This hub closes the outer end of a free-turning rail roller and holds one of its two bearings. 300 a year.

Distances run inward from the roller's outer end face:
- The roller is a steel tube, 90 mm outside and 81 mm inside, whose end lies 10 mm in.
- Bearing: sealed, 25 x 47 x 12, flush with the end face. Its outer ring turns with the hub. The fixed axle behind it is 30 mm thick.
- On wide-gauge track the roller runs on a 51 mm pipe whose centre is 39 mm in. There this hub must keep the roller from drifting inward off the pipe.
- The floor is 92 mm below the axis when the trolley stands on the path.
- Load on the bearing up to 1.5 kN. Pipes reach 60 °C; the air is damp.

The hub has to stay tight on a hot pipe, so it is S355, which expands like the tube and the bearing ring. It is turned from a sawn slug and painted, with spigot and bearing seat masked.

A 12 mm long spigot of 81.08 mm presses into the tube with 0.08 mm of interference. The bearing seat is 46.985 mm for a press fit, because the outer ring turns. It is 12.5 mm deep, so a flush bearing keeps 0.5 mm behind it, and a roller that comes out long can't squeeze the balls. The 40 mm bore beyond clears the axle.

The flange is 136 mm across and reaches 23 mm below the tread, almost to the pipe's mid-height, where the pipe's side is nearly vertical and hard to climb. It still clears the floor by 24 mm. Its flank starts 3.5 mm from the pipe's edge and leans back 3 mm toward the rim.

The part in CadQuery (millimetres):

```python
"""Idler outer hub."""

import cadquery as cq

LEAD = 0.5  # lead-in chamfer
OUTER_FLANGE = 10
FLANGE_TAPER = 3
OUTER_FLANGE_D = 136
IDLER_D = 90
ROLLER_BORE = 40
HUB_SEAT = 81
HUB_PRESS = 0.08
HUB_SPIGOT = 12
BEARING_D = 47
BEARING_W = 12
SEAT_PRESS = 0.015
BEARING_SEAT = BEARING_D - SEAT_PRESS
SEAT_L = BEARING_W + 0.5  # the outer bearing is pressed flush, and a roller that comes out long can't squeeze its balls


def turned(points):
    """A solid of revolution about z from its half section (radius, z)."""
    return cq.Workplane("XZ").polyline(points).close().revolve(360, (0, 0), (0, 1))


def hub_outline(flange_d, width):
    """Radius and z along the flange and the spigot of an idler's hub, from its end face."""
    rim, spigot = flange_d / 2, (HUB_SEAT + HUB_PRESS) / 2
    flank = [(rim, width - FLANGE_TAPER)] if flange_d > IDLER_D else []
    return [(rim - 1, 0), (rim, 1), *flank, (IDLER_D / 2, width), (spigot, width), (spigot, width + HUB_SPIGOT - 2 * LEAD), (spigot - LEAD, width + HUB_SPIGOT)]


def idler_hub(flange_d, width, seat_l):
    return (
        turned([(0, 0), *hub_outline(flange_d, width), (0, width + HUB_SPIGOT)])
        .faces("<Z")
        .workplane(origin=(0, 0, 0))
        .cboreHole(ROLLER_BORE, BEARING_SEAT, seat_l)
        .faces("<Z")
        .edges(cq.selectors.RadiusNthSelector(0))
        .chamfer(LEAD)
    )


OUTER_HUB = (OUTER_FLANGE_D, OUTER_FLANGE, SEAT_L)

result = idler_hub(*OUTER_HUB)
```
